- Sliding jaw that carries a gripper finger; 20,000 a year, two alike per gripper, the second turned half round z.
- Datum: body's underside, centre, gripper open; x is travel (3 mm), y = 0 the plane between the jaws.
- Channel: wall at y −5.3, flaring at 45° below z 1.3 to y −6.6 at its mouth; ceiling z 8.7. Crossed rollers, 1.5 mm, at y −5.1, z 2.7 and 6.7.
- Needles 1.5 × 7.8 upright on y = 0, x ±4.5 and ±6.05, from z 0.6.
- Drive lug: 2.585 wide, 4 long, reaching y −2.2, centred at z 6.5, leaning 41.6° from z towards +x; it sinks 3.4 straight down. Backlash 0.02 at most.
- End caps at x ±10.2: M2 at y −3, z 4.7; 1 mm pegs at y −2.4, z 2.4 and 7.
- Finger: seated at x −7; M4 at y 0, z −4; 1.5 mm pins offset (3, 2) and (−3, −2) in y and z.
- Worst loads: 47 N of grip at z −32; 1.5 N m about z.

Raceways, a sloping groove and a finger tab on one small piece would take many cuts from bar. At 20,000 a year I mould it in 16MnCr5 powder, case harden it and grind the raceways, needle track, tab and groove.

The slide is 20.4 long, the full distance between the end caps, because length is what resists a long finger. Its outer side has two 90° raceways. Its inner side is a flat track for the needles, opening out at both ends so that they can be pushed in under preload.

The groove is 2.6 wide and 1.75 deep, 0.3 clear of the lug's tip, and ground after hardening to keep the backlash.

The tab is 10 wide, to hold the M4 and both pins. Half of it passes under the other jaw with 0.6 of clearance, so its root is only 4.9 × 4. There 47 N at 32 mm gives 1,504 / 13.1 = 115 MPa, and the twist about 87 MPa of shear.

CAD program (CadQuery, mm):

```python
"""Base jaw. The front jaw, with its tab on the left; the rear one is the same, turned half round."""

from math import atan2, cos, degrees, hypot, radians, sqrt, tan
import cadquery as cq

BODY_L, BODY_W, BODY_H = 26, 18, 27
CORNER = 0.4
LEAD_IN = 0.3
JAW_STROKE = 3
PISTON_STROKE = 3.4  # 0.8 cm3 a double stroke
BACKLASH = 0.02  # of a jaw on its lug, at most: both are ground and paired, so that the end positions repeat; the ramps make up for it
RAMP = degrees(atan2(JAW_STROKE + BACKLASH, PISTON_STROKE))
PITCH = {2: 0.4, 2.5: 0.45, 3: 0.5, 4: 0.7}
DRILL_POINT = 140
RUN_OUT = 1.75  # pitches of drilled hole under a thread
MOUTH = 0.15  # chamfer on holes
SCREW = 2
CHANNEL_W = 10.6
GUIDE_Z, ROW_GAP = 4.7, 4
ROLLER_D = 1.5
RACE_GAP = 0.4  # between jaw and wall; each flank is 1.2 wide and bears on nine tenths of a roller's straight length
RUN_IN, RUN_IN_DEPTH = 0.6, 0.1  # ramp at each end of a raceway
ROLLER_Y = (CHANNEL_W - RACE_GAP) / 2
PRELOAD = 0.003  # set by the grade of the needles, which spring the channel's walls apart, so that the jaws run without play
RACE = ROLLER_D - PRELOAD
NEEDLE_D = 1.5
JAW_L, JAW_TOP, JAW_GAP = 22, 8.5, 0.2
LIP_W, LIP_T, LIP_EDGE = 6, 0.8, 0.45
TAB_T, TAB_W, TAB_H, TAB_EDGE, TAB_ROOT_R, TAB_RELIEF = 4, 10, 8, 0.5, 0.4, 0.6
TAB_X = -(JAW_L - TAB_T) / 2
FINGER_THREAD, FINGER_Z = 4, -4
PIN_D, PIN_Y, PIN_Z = 1.5, 3, 2  # H7, for ISO 2338 pins of 1.5 m6
PIN_AT = [(side * PIN_Y, FINGER_Z + side * PIN_Z) for side in (-1, 1)]
LEDGE_T = 0.6  # the lip under the needles
JAW_INNER = (NEEDLE_D - PRELOAD) / 2
JAW_OUTER = ROLLER_Y - RACE_GAP / 2
SLOT_W, SLOT_DEPTH, SLOT_OVERRUN = 2.6, 1.75, 0.4  # wedge groove, with room for a grinding point
SLOT_X = BACKLASH / 2  # the lug bears on the opening flank
CAP_T = 0.8
CAP_SCREW_Y = 3
CAP_THREAD_DEPTH = 3.1
PEG_Y = 2.4
PEG_PITCH = 4.6
PEG_HOLE = 1.1
PEG_HOLE_DEPTH = 0.9
PEG_Z = (GUIDE_Z - PEG_PITCH / 2, GUIDE_Z + PEG_PITCH / 2)
SLIDE_L = JAW_L - 2 * CAP_T
HEAD_H = 4
LUG_L = 4
LUG_W = SLOT_W - BACKLASH * cos(radians(RAMP))
LUG_Z = JAW_TOP - HEAD_H / 2
ROW_Z = (GUIDE_Z - ROW_GAP / 2, GUIDE_Z + ROW_GAP / 2)


def facing(side, tool, point):
    """A tool for a hole down from z = 0, placed on a face that looks left (-1) or right (1)."""
    return tool.rotate((0, 0, 0), (0, 1, 0), side * 90).translate(point)


def point_length(d):
    return d / 2 / tan(radians(DRILL_POINT / 2))


def core_depth(thread, depth):
    return depth + RUN_OUT * PITCH[thread]


def turned(outline):
    """A solid of revolution about z, from (radius, z) points."""
    return cq.Workplane("XZ").polyline(outline).close().revolve(360, (0, 0, 0), (0, 1, 0))


def drilled(d, depth):
    """The room of a chamfered, drilled blind hole, down from z = 0."""
    return turned([(0, 0), (0, -depth - point_length(d)), (d / 2, -depth), (d / 2, -MOUTH), (d / 2 + MOUTH, 0)])


def tapped(thread, depth):
    """The room of a chamfered, tapped blind hole, down from z = 0."""
    r, core, deep = thread / 2, thread - PITCH[thread], core_depth(thread, depth)
    return turned([(0, 0), (0, -deep - point_length(core)), (core / 2, -deep), (core / 2, -depth), (r, -depth), (r, -MOUTH), (r + MOUTH, 0)])


def through(d, depth):
    """The room of a through hole, chamfered at both ends, down from z = 0."""
    r = d / 2
    return turned([(0, 0), (0, -depth), (r + MOUTH, -depth), (r, MOUTH - depth), (r, -MOUTH), (r + MOUTH, 0)])


def raceway(length):
    """The room of one row of crossed rollers, along x, with a ramp at each end."""
    race = cq.Workplane("YZ").polygon(4, sqrt(2) * RACE).extrude(length / 2, both=True)
    ramp = (
        cq.Workplane("YZ", origin=(-length / 2, 0, 0))
        .polygon(4, sqrt(2) * (RACE + 2 * RUN_IN_DEPTH))
        .extrude(RUN_IN, taper=degrees(atan2(RUN_IN_DEPTH, RUN_IN)))
    )
    return race.union(ramp).union(ramp.mirror("YZ"))


def wedge_groove():
    """The room of the groove in the jaw's inner face; it runs out at the top."""
    reach = hypot(JAW_STROKE + BACKLASH, PISTON_STROKE) + (LUG_L - LUG_W) / 2 + SLOT_OVERRUN
    return (
        cq.Workplane("XZ", origin=(0, -JAW_INNER, 0))
        .center(SLOT_X, LUG_Z)
        .slot2D(2 * reach + SLOT_W, SLOT_W, 90 - RAMP)
        .extrude(SLOT_DEPTH)
    )


# Finger tab, blended into the lip
jaw = (
    cq.Workplane("XY")
    .center(TAB_X, 0)
    .rect(TAB_T, TAB_W)
    .extrude(-TAB_H)
    .edges("|Z")
    .chamfer(TAB_EDGE)
    .faces("<Z")
    .edges()
    .chamfer(CORNER)
)
jaw = jaw.union(cq.Workplane("XY").box(BODY_L, 2 * LIP_W, LIP_T, centered=(True, True, False)))
tab_root = cq.selectors.BoxSelector(
    (TAB_X - TAB_T / 2 - 0.1, -TAB_W / 2 - 0.1, -0.1),
    (TAB_X + TAB_T / 2 + 0.1, TAB_W / 2 + 0.1, 0.1),
)
jaw = jaw.edges(tab_root).fillet(TAB_ROOT_R)
jaw = jaw.edges("|X and >Z").chamfer(LIP_EDGE)
jaw = jaw.intersect(cq.Workplane("XY").box(JAW_L, BODY_W, BODY_H))

# Half of the tab passes under the other jaw
jaw = jaw.cut(
    cq.Workplane("XY")
    .box(2 * JAW_L, BODY_W, TAB_H, centered=(True, False, False))
    .edges("|X")
    .fillet(TAB_ROOT_R)
    .translate((0, -JAW_GAP / 2, -TAB_RELIEF))
)
jaw = jaw.cut(
    cq.Workplane("XY")
    .box(TAB_T, TAB_EDGE, TAB_EDGE)
    .rotate((0, 0, 0), (1, 0, 0), 45)
    .translate((TAB_X, TAB_W / 2, -TAB_RELIEF))
)

# Slide: two raceways outside and a flat one for the needles inside
jaw = jaw.union(
    cq.Workplane("XY")
    .box(SLIDE_L, JAW_OUTER - JAW_INNER, JAW_TOP - LIP_T, centered=(True, False, False))
    .translate((0, -JAW_OUTER, LIP_T))
)
for z in ROW_Z:
    jaw = jaw.cut(raceway(SLIDE_L).translate((0, -ROLLER_Y, z)))

# The needles' track; it opens out at both ends, so that they wedge the jaws apart as they go in
mouth = -JAW_INNER - LEAD_IN
half = [(SLIDE_L / 2 - RUN_IN, -JAW_INNER), (SLIDE_L / 2, mouth), (JAW_L / 2, mouth), (JAW_L / 2, 0)]
jaw = jaw.cut(
    cq.Workplane("XY", origin=(0, 0, LEDGE_T))
    .polyline(half + [(-x, y) for x, y in reversed(half)])
    .close()
    .extrude(JAW_TOP)
)

# Oblique groove for the wedge's lug; its flanks are ground and its edges broken
jaw = jaw.cut(wedge_groove())

for side in (-1, 1):
    end = side * SLIDE_L / 2
    jaw = jaw.cut(facing(side, tapped(SCREW, CAP_THREAD_DEPTH), (end, -CAP_SCREW_Y, GUIDE_Z)))
    # Holes for the end cap's pegs
    for z in PEG_Z:
        jaw = jaw.cut(facing(side, drilled(PEG_HOLE, PEG_HOLE_DEPTH), (end, -PEG_Y, z)))

# Finger mounting, M4 and two pin bores, from either face of the tab
x = TAB_X + TAB_T / 2
jaw = jaw.cut(facing(1, through(FINGER_THREAD, TAB_T), (x, 0, FINGER_Z)))
for y, z in PIN_AT:
    jaw = jaw.cut(facing(1, through(PIN_D, TAB_T), (x, y, z)))

result = jaw
```
